- Back plate of a removable tool hook; a 5 mm steel wire prong is welded into it and stands straight out.
- Board: 1 mm steel, 1.16 with its paint, with 10 mm square holes at 38 mm centres both ways. Datum: the board's front face.
- The prong carries 1 kg, up to 97 mm out from the plate. Its tail and weld must not touch the board.
- Hooks should fit on neighbouring columns and one above another: keep within 38 mm wide and 76 mm high.
- Hung and removed by hand, yet it should stay when a tool is lifted off.
- 8,000 a year; handled often, so paint would wear.

At 8,000 a year a progressive die pays, and it can pierce, form and lance in one strip. The plate is 1.5 mm DC01, 25 mm wide and 66 high, with 7 mm cut off its corners.

A bridge across the middle stands 4 mm off the board, which gives the prong's tail room behind its 5.1 mm hole. Two lanced tabs, 38 mm apart, hook behind the sheet. The upper one starts 21 mm above the prong and grips the lower edge of its hole 3 mm further down; the plate's foot bears 36 mm below the prong. The bridge's face is 5.5 mm off the board, so 10 N at 97 + 5.5 = 102.5 mm pulls the tab with only 1025 / 54 = 19 N.

Between plate and tab there is 1.7 mm, so the painted board leaves about 0.5. A 0.6 mm pip has to be forced past and clicks into the lower hole, which keeps the hook there when a tool is lifted. Zinc, put on after welding, is thin enough not to upset that fit.

CAD program (CadQuery, mm):

```python
"""Peg plate. As it hangs: its back on y = 0, the prong's hole on the y axis."""

import cadquery as cq
from math import radians, tan

T = 1  # the board's bare sheet
T_HOOK = 1.5  # the plate's sheet
PEG_PITCH = 38
TAB_W, TAB_L, TAB_STEP = 8, 10, T_HOOK + T + 0.7  # lanced tabs for the 10 mm square holes
PIP_D, PIP_H, PIP_RISE = 2, 0.6, 4.5  # pip that clicks into the lower tab's hole in the coated sheet
PLATE_W, PLATE_ABOVE, PLATE_BELOW, PLATE_NOSE, PLATE_TAB = 25, 30, 36, 7, 21
BRIDGE_W, BRIDGE_H, BRIDGE_ANGLE = 11, 4, 60
PRONG_HOLE = 5.1


def with_tabs(plate, upper, pip_h):
    """A plate behind y = 0 with two lanced tabs that step out to +y and point down, and its locking pip; upper is the upper tab's root."""
    t, mitre, lower = T_HOOK, T_HOOK / 2 * tan(radians(22.5)), upper - PEG_PITCH
    end = TAB_STEP * (2**0.5 - 1) - TAB_L
    window = cq.Workplane("XY").box(TAB_W, t, TAB_L).translate((0, -t / 2, -TAB_L / 2))
    tab = (
        cq.Workplane("YZ")
        .polyline([(-t, t), (-t, -mitre), (TAB_STEP - t, -TAB_STEP - mitre), (TAB_STEP - t, end), (TAB_STEP, end),
                   (TAB_STEP, mitre - TAB_STEP), (0, mitre), (0, t)])
        .close()
        .extrude(TAB_W / 2, both=True)
    )
    hook = plate
    for root in (upper, lower):
        hook = hook.cut(window.translate((0, 0, root))).union(tab.translate((0, 0, root)))

    pip = cq.Workplane(obj=cq.Solid.makeCone(
        PIP_D / 2 + pip_h, PIP_D / 2, pip_h, pnt=cq.Vector(0, 0, lower + PIP_RISE), dir=cq.Vector(0, 1, 0)))
    return hook.union(pip).cut(pip.translate((0, -t, 0)))


t, foot = T_HOOK, BRIDGE_W / 2 + BRIDGE_H / tan(radians(BRIDGE_ANGLE))
mitre = t / 2 * tan(radians(BRIDGE_ANGLE / 2))
front = [(0, PLATE_ABOVE), (0, foot - mitre), (-BRIDGE_H, BRIDGE_W / 2 - mitre),
         (-BRIDGE_H, mitre - BRIDGE_W / 2), (0, mitre - foot), (0, -PLATE_BELOW)]
back = [(-t, -PLATE_BELOW), (-t, -foot - mitre), (-t - BRIDGE_H, -BRIDGE_W / 2 - mitre),
        (-t - BRIDGE_H, BRIDGE_W / 2 + mitre), (-t, foot + mitre), (-t, PLATE_ABOVE)]
plate = (
    cq.Workplane("YZ")
    .polyline(front + back)
    .close()
    .extrude(PLATE_W / 2, both=True)
    # bends: inner radius t, outer radius 2 t
    .edges("|X").edges("not (>Y or <Y or >Z or <Z)").fillet(t)
    .edges("|X").edges("(>Y or <Y) exc (>Z or <Z)").fillet(2 * t)
    .edges("|Y").chamfer(PLATE_NOSE)
)
plate = plate.cut(cq.Workplane("XZ").circle(PRONG_HOLE / 2).extrude(2 * (BRIDGE_H + t)))

result = with_tabs(plate, PLATE_TAB, PIP_H)
```
